- One of two members that tie the front plate of a sliding frame to its rear plate, outside the frame's two steel shafts.
- Datum: the axis of the nearer shaft, 20 mm in diameter. The shafts alone set the plates 405 mm apart; the rail must not hold them off.
- A carriage runs along the shaft. Its round barrel sweeps a radius of 22.5 mm about the datum.
- One of the two shafts also carries a clamped stop block. Its corner reaches 25.4 mm outward of the datum, about 5 mm beside the datum plane.
- Rear plate: two M5 screws, 15 mm either side of the datum plane and 32 mm outward of the shaft's axis, reaching 10 mm past the plate.
- Front plate: two 5.1 mm blind holes, 7 mm deep, on the same centres.
- Load: shocks of about 375 N across the frame, in the direction of the 30 mm hole spacing.
- 600 a year.

Stiffness across the frame is wanted at little weight, with the same section over the whole length. That is an extrusion in aluminium 6063-T6: 600 rails take about 240 m a year from one die.

The section is a channel 40 mm wide and 19 mm deep with 2 mm walls. Its legs stand far apart in the direction of the shock, so it is about twice as stiff there as the steel shaft, at a quarter of the mass. The open side faces the shaft, because the carriage's barrel reaches 1.5 mm into it and the stop block's corner 4.4 mm.

Two ports in the corners are extruded at 4.2 mm, the tapping size of M5. They are tapped 14 mm deep at the rear. At the front they are bored to 4.8 mm, 30 mm apart within 0.05 mm, because the die doesn't hold that spacing closely enough, and then reamed to 4.98 mm for dowels, which carry shear but let the plate move endways. At 404.6 mm the rail is 0.4 mm short, so the plate seats on the shafts.

CAD program (CadQuery, mm):

```python
"""Side rail. Y = 0 is its open side, 21 mm outward of the shaft's axis, and Y points outward; Z runs from the rear plate to the front."""

import cadquery as cq

SIDES = (1, -1)
PRESS = 0.02
SHAFT_FACE = 60
RAIL_CROWN = 2.5
REAR_T = 25
REAR_W = 40
FRONT_Z = 490
RAIL_H = 19
RAIL_WALL = 2
RAIL_L = FRONT_Z - SHAFT_FACE - REAR_T - 0.4
RAIL_PORTS, RAIL_THREAD, RAIL_DOWEL = [(s * 15, 11) for s in SIDES], 14, 10

half, top = REAR_W / 2, RAIL_H
inner_half, inner_top = half - RAIL_WALL, top - RAIL_WALL

channel = (
    cq.Workplane("XY")
    .moveTo(half, 0)
    .lineTo(half, top - RAIL_CROWN)
    .threePointArc((0, top), (-half, top - RAIL_CROWN))
    .lineTo(-half, 0)
    .lineTo(-inner_half, 0)
    .lineTo(-inner_half, inner_top - RAIL_CROWN)
    .threePointArc((0, inner_top), (inner_half, inner_top - RAIL_CROWN))
    .lineTo(inner_half, 0)
    .close()
    .extrude(RAIL_L)
)

bosses = (
    cq.Workplane("XY")
    .pushPoints([(x, y + 0.5) for x, y in RAIL_PORTS])
    .rect(8.6, 9.6)
    .extrude(RAIL_L)
    .edges("|Z")
    .fillet(1)
)

rail = (
    channel.union(bosses)
    .edges("|Z")
    .filter(lambda e: abs(e.Center().x) > REAR_W / 2 - 0.1 and e.Center().y > 1)
    .fillet(3)
)

ports = cq.Workplane("XY").pushPoints(RAIL_PORTS).circle(2.1).extrude(RAIL_L)
threads = cq.Workplane("XY").pushPoints(RAIL_PORTS).circle(5 / 2).extrude(RAIL_THREAD)
dowels = (
    cq.Workplane("XY")
    .workplane(offset=RAIL_L)
    .pushPoints(RAIL_PORTS)
    .circle((5 - PRESS) / 2)
    .extrude(-(RAIL_DOWEL + 1))
)

result = rail.cut(ports).cut(threads).cut(dowels)
```
